Between a push shaft and a snap dome sits this small part, one in each of 100,000 encoders a year. It lies in a round well of 5.15 mm diameter. Counting from the top of the resting dome, the shaft's end stands 1.6 mm higher and comes down by 0.7 mm, while the dome gives way at 4 N and moves only 0.24 mm. The shaft's end is 3.46 mm round with two flats 2.2 mm apart, and it can turn. A rotor with its underside 1.0 mm above the dome's top covers the well, apart from a central recess of 2.8 mm diameter. At rest the part should hold the shaft up with about 1 N, so that it doesn't rattle. At full stroke the force should stay near 8 N. It must press on the dome's middle. Dry indoor use, 20,000 presses.

The shaft moves 0.7 mm and the dome 0.24 mm, so the part itself has to give by 0.46 mm. That calls for rubber: silicone of 70 Shore A, compression moulded, with the parting at the top of its disc.

It is 1.8 mm tall in a 1.6 mm gap, so it starts squeezed by 0.2 mm. The top tapers to a 0.7 mm point, which is soft enough to give only about 1 N there and leaves the dome alone. Below it a 2.2 mm stud takes the rest of the stroke, and has 0.3 mm all round in the recess to bulge. Both forces are estimates to be tested.

A disc 4.9 mm in diameter and 0.5 mm thick centres the part in the well. Under it a nose narrows to 1.4 mm and keeps the pressure on the dome's middle.

CAD program (OpenSCAD, mm):

```openscad
// Plunger. Drawn free: the shaft squeezes it by 0.2 mm. Its disc centres it in the dome's well.

$fn = 96;

PLUNGER_D = 4.9;
PLUNGER_T = 0.5;
PLUNGER_L = 1.8;
NOSE_D = 1.4;
NOSE_L = 0.3;
STUD_D = 2.2;
POINT_D = 0.7;
POINT_L = 0.3;

module plunger() {
    rotate_extrude()
        polygon([
            [0, 0],
            [NOSE_D / 2, 0],
            [STUD_D / 2, NOSE_L],
            [PLUNGER_D / 2, NOSE_L],
            [PLUNGER_D / 2, NOSE_L + PLUNGER_T],
            [STUD_D / 2, NOSE_L + PLUNGER_T],
            [STUD_D / 2, PLUNGER_L - POINT_L],
            [POINT_D / 2, PLUNGER_L],
            [0, PLUNGER_L],
        ]);
}

plunger();
```
